A bin filler slides up and down by 600 mm on two upright bars that move with it. Each bar runs through a fixed sleeve with two flanged 30 mm bronze bushes, 208 mm long over the flanges, and at each end it is bolted to a flat bracket, 10 mm thick, with an M12 x 30 bolt; the brackets should meet the flanges at both ends of the travel. Should the filler jam, the lift can push with 2,500 N along a line 140 mm from the bars, shared by the two; there is dew, dust and fruit juice about, and 40 bars are needed a year.

The travel fixes the length: 208 mm of sleeve and flanges plus 600 mm makes 808 mm between the brackets' faces. The bar's ends therefore set both stops, and no separate ones are needed.

In a jam each bar takes half of 2,500 N x 140 mm, or 175 N m. A solid 30 mm bar has a modulus of 2,650 mm³, which gives 66 MPa, well below what 304 stainless stands.

I buy the bar ground to size, because the bushes need a smooth, true surface, and stainless keeps it so in juice and dew without a coating that would wear. Turning is then limited to the ends: faced to length, chamfered 1 mm so that they enter the bushes without scoring them, and tapped M12.

The threads are 25 mm deep. A 30 mm bolt through a 10 mm bracket reaches 20 mm in, so it clamps before it bottoms.

The model, in CadQuery:

```python
"""Guide bar."""

import cadquery as cq

LIFT = 600
GUIDE_D = 30
SLEEVE_L = 200
BUSH = (36, 30, 44, 4)
GUIDE_THREAD = 25
GUIDE_L = SLEEVE_L + 2 * BUSH[3] + LIFT
length = GUIDE_L
lead_in = 1

bar = cq.Workplane("XY").circle(GUIDE_D / 2).extrude(length)
if lead_in:
    bar = bar.edges("%CIRCLE").chamfer(lead_in)
bar = (
    bar.faces(">Z").workplane().hole(2 * 6, GUIDE_THREAD)
    .faces("<Z").workplane().hole(2 * 6, GUIDE_THREAD)
)

result = bar
```
